- Carries a belt idler inside a sheet-metal beam and lets the belt be tightened.
- Datum: idler axis, on the beam's inner face; X towards the beam's end, Z away from the face, mm.
- Idler: flanges 18 across, 10 long, its near end at Z 18; runs on a shoulder screw with an M4 thread 5.5 long.
- Two M4 lock screws through 2 mm sheet at X 12.5, Y ±12.5. The beam's slots let them move 3 back and 7 outward.
- An M4 pull screw, 16 under its head, comes through the end wall (X 28.5 to 30.5) on Y 0, Z 15. The bend between face and end wall has an inside radius of 2 and starts at X 26.5.
- Belt: 15 N a strand at rest, 30 N in all, at Z 23, pulling towards −X. The motor's peak pull of 26 N adds up to half of that to each strand: 56 N in all.
- The setting must hold between services.
- 400 a year, indoors.

Four threads in two directions and a flat sliding face call for a small solid block. It is milled from 6061, 28 × 35 × 18 and 21 high over its boss, then tumbled. The 18 mm thickness puts the idler in line with the belt.

The block ends at X 20. After the full 7 mm of tightening it is still 1.5 clear of the end wall, but a square lower edge would not clear the wall's bend: over the last 0.5 mm it would run up to 0.06 mm into it. The edge at X 20, Z 0 therefore has a 1 mm chamfer, which stays 0.35 clear of the bend.

With the block 3 back and the belt slack, the pull screw has 2.5 mm of thread engaged. It has 5.5 at the datum and ends with 12.5, so the thread is 13 deep. It lies only 3 mm under the block's top, which would leave a 1 mm wall. A boss 3 high thickens that to 4 over the outer part. The boss begins 10 from the axis, 1 mm clear of the idler's flange.

The belt tips the block about its inner edge with up to 56 × 23 = 1288 N mm. The lock screws are 20.5 from that edge and share 63 N.

The model, in build123d:

```python
"""Idler block."""

from functools import cache
from build123d import *

LEFT = (-1, 0, 0)
UP = (0, 0, 1)
SIDES = (-1, 1)
STANDING = (Align.CENTER, Align.CENTER, Align.MIN)
THIN = 1.5
THICK = 2
BELT_PLANE = 12.5  # from a motor's face to the belt's middle
IDLER_L = 10  # over its inner races
BRIDGE_D = 36
X_BELT_Y = BRIDGE_D + THIN - BELT_PLANE
LOCK_X = 12.5
LOCK_P = 25
IDLER_BLOCK, IDLER_BLOCK_T, IDLER_BOSS = ((-8, 20), 35), X_BELT_Y - IDLER_L / 2 - THICK, (10, 12, 3)
IDLER_CHAMFER = 1  # clears the bend between the beam's face and its end wall
TENSION_THREAD, TENSION_DRILL = 13, 15  # for the jack screw, turned until the free run sounds 50 Hz (15 N a strand); the lock screws then hold
TENSION_Y = 17


def aim(at, z, x=None):
    """A place whose z axis points along z."""
    return Location(Plane(at, x_dir=x, z_dir=z))


def holes(d, depth, along, mouths):
    """Plain holes from their mouths along one direction."""
    with Locations(*[aim(mouth, along) for mouth in mouths]):
        Cylinder(d / 2, depth, align=STANDING, mode=Mode.SUBTRACT)


def brick(xs, ys, zs, mode=Mode.ADD):
    with Locations((sum(xs) / 2, sum(ys) / 2, sum(zs) / 2)):
        Box(*(abs(b - a) for a, b in (xs, ys, zs)), mode=mode)


def span(width, middle=0):
    return middle - width / 2, middle + width / 2


@cache
def make_idler_block():
    """Origin: the idler's axis, on the face that slides along the beam."""
    ((start, end), width), (boss_l, boss_w, boss_h) = IDLER_BLOCK, IDLER_BOSS
    with BuildPart() as block:
        with BuildSketch():
            with Locations(((start + end) / 2, 0)):
                RectangleRounded(end - start, width, 3)
        extrude(amount=IDLER_BLOCK_T)
        brick((end - boss_l, end), span(boss_w), (IDLER_BLOCK_T, IDLER_BLOCK_T + boss_h))
        with BuildSketch(Plane.XZ):  # cut straight across, so that the other lower edges stay square
            Polygon((end - IDLER_CHAMFER, 0), (end, 0), (end, IDLER_CHAMFER), align=None)
        extrude(amount=width / 2, both=True, mode=Mode.SUBTRACT)
        holes(4, IDLER_BLOCK_T, UP, [(0, 0, 0)] + [(LOCK_X, j * LOCK_P / 2, 0) for j in SIDES])
        for d, depth in ((4, TENSION_THREAD), (3.3, TENSION_DRILL)):
            holes(d, depth, LEFT, [(end, 0, TENSION_Y - THICK)])
    return block.part


result = make_idler_block()
```
